This part joins a UAV's propeller motor to its plywood firewall.

Interfaces, all about the shaft's axis, with angles anticlockwise as seen from the front:
- Motor: 42 mm outside, 275 g; rear face 36 mm across with four M3 threads, 6 mm deep, on a 25 mm circle at 22.5°, 112.5°, 202.5° and 292.5°. Its leads leave at the rear on one side, at 225°.
- Firewall: 6 mm thick, with four 4.4 mm holes on a 35 mm circle at 0°, 45°, 135° and 180°. Screws can be turned only from behind it, once the motor is in place.
- Motor and part go in together from the front, through a round nose 47 mm wide inside.

Loads: 1.28 N m peak torque; at landing, across the shaft, about 530 N from the motor, 30 mm ahead of its rear face, and 200 N from the propeller, 75 mm ahead of that face. Both act toward the side of the 45° and 135° holes.

Quantity: 100 a year.

The motor's screws sit inside the firewall's screw circle and can't be reached once it is in, so the mount goes onto the motor first and the pair is then bolted from behind. That calls for threads in the mount itself.

I take a disc of 6061-T6, 44 mm across, which leaves 1.5 mm all round in the nose, and 6 mm thick. An M4 × 12 screw with washer then finds 5.2 mm of thread behind the plywood. The motor's M3 screws are countersunk in the rear face, so the disc lies flat on the firewall.

Torque is minor: 1.28 N m at 17.5 mm is 18 N per screw. At the firewall, 6 mm further back, the landing loads tip the disc with 530 × 36 + 200 × 81 N mm = 35 N m. It pivots on its rim, which puts about 670 N, or 77 MPa, on each of the two screws at 0° and 180°.

A round bite in the rim at 225° lets the leads through. The outline is laser-cut; holes are drilled, countersunk and tapped in a jig.

The part in FreeCAD (millimetres):

```python
"""Motor mount."""

import math
import FreeCAD as App
import Part
from FreeCAD import Vector

MOTOR_PCD = 25
MOUNT_D, MOUNT_T, MOUNT_PCD, MOUNT_ANGLES = 44, 6, 35, [0, 45, 135, 180]  # it passes through the nose, and is screwed to the firewall from behind


def holes(d, places):
    return [Part.makeCylinder(d / 2, MOUNT_T, Vector(x, y, 0)) for x, y in places]


def on_circle(d, angles):
    return [(d / 2 * math.cos(math.radians(a)), d / 2 * math.sin(math.radians(a))) for a in angles]


MOUNT_SCREWS = on_circle(MOUNT_PCD, MOUNT_ANGLES)
MOTOR_SCREWS = on_circle(MOTOR_PCD, [22.5 + 90 * k for k in range(4)])
MOUNT_BORE, LEAD_ANGLE = 10, 225


def mount_blank():
    # z = 0 lies on the firewall; the motor's leads trail through the notch
    blank = Part.makeCylinder(MOUNT_D / 2, MOUNT_T)
    blank = blank.cut(holes(MOUNT_BORE, [(0, 0)]))
    return blank.cut(holes(12, on_circle(MOUNT_D + 4, [LEAD_ANGLE])))


mount = mount_blank()
mount = mount.cut(holes(4, MOUNT_SCREWS))
mount = mount.cut(holes(2 * 1.7, MOTOR_SCREWS))
mount = mount.cut([Part.makeCone(3.4, 1.7, 3.4 - 1.7, Vector(x, y, 0)) for x, y in MOTOR_SCREWS])

result = mount
Part.show(result)
```
